In a small helicopter's centrifugal clutch, two steel shoes swing out and drive a steel bell through a friction surface, which is the part wanted here. The bell is bored 60 mm and 18 mm deep, measured from its open mouth. The shoes' faces have a radius of 28 mm and reach 8.9 mm into the bell. They slip at each start, from about 2,700 rpm, and then carry 5.8 N m at up to 9,000 rpm. The surface gets hot and must not pick up on steel. Make 120 a year, plus spares.

Steel shoes on a bare steel bell would seize and score, so the bell gets a separate ring of phenolic laminate, which stands heat and rubs well on steel. It is turned from laminate tube.

The 56 mm bore fits the shoes' radius. The outside is 59.94 mm, which leaves 0.03 mm all round for adhesive. At 14 mm long, the ring covers the shoes' 8.9 mm with margin and stops 4 mm short of the bell's floor.

The drag is 5.8 / 0.028 = 207 N. Spread over a bond of π × 60 × 14 = 2,640 mm², that is under 0.1 MPa, so glue alone holds it. A 0.5 mm chamfer in the bore leads the shoes in, and one on the far outer edge leads the ring into the bell.

The model, in build123d:

```python
"""Clutch liner."""

from build123d import *

EDGE = 0.5  # lead-in chamfer of the bore's mouth and of the far outer edge
LINER = (56, 60, 14)


def outline(corners, plane=Plane.XY):
    """A sketch through corners (x, y) or (x, y, radius)."""
    points = [c[:2] for c in corners]
    if sum(a[0] * b[1] - a[1] * b[0] for a, b in zip(points, points[1:] + points[:1])) < 0:
        points.reverse()
    with BuildSketch(plane) as sketch:
        Polygon(*points, align=None)
        for x, y, radius in (c for c in corners if len(c) > 2 and c[2]):
            fillet(sketch.vertices().sort_by_distance((x, y, 0))[0], radius)
    return sketch.sketch


def half_section(corners, plane=Plane.XZ):
    """A sketch to revolve, through corners (radius, height) or (radius, height, chamfer)."""
    points = []
    for before, here, after in zip(corners[-1:] + corners, corners, corners[1:] + corners[:1]):
        corner = Vector(here[:2])
        points += [tuple(corner + (Vector(to[:2]) - corner).normalized() * here[2])[:2] for to in (before, after)] if len(here) > 2 else [here]
    return outline(points, plane)


with BuildPart() as liner:
    revolve(half_section([(LINER[0] / 2, 0, EDGE), (LINER[1] / 2 - 0.03, 0), (LINER[1] / 2 - 0.03, LINER[2], EDGE), (LINER[0] / 2, LINER[2])]), Axis.Z)

result = liner.part
```
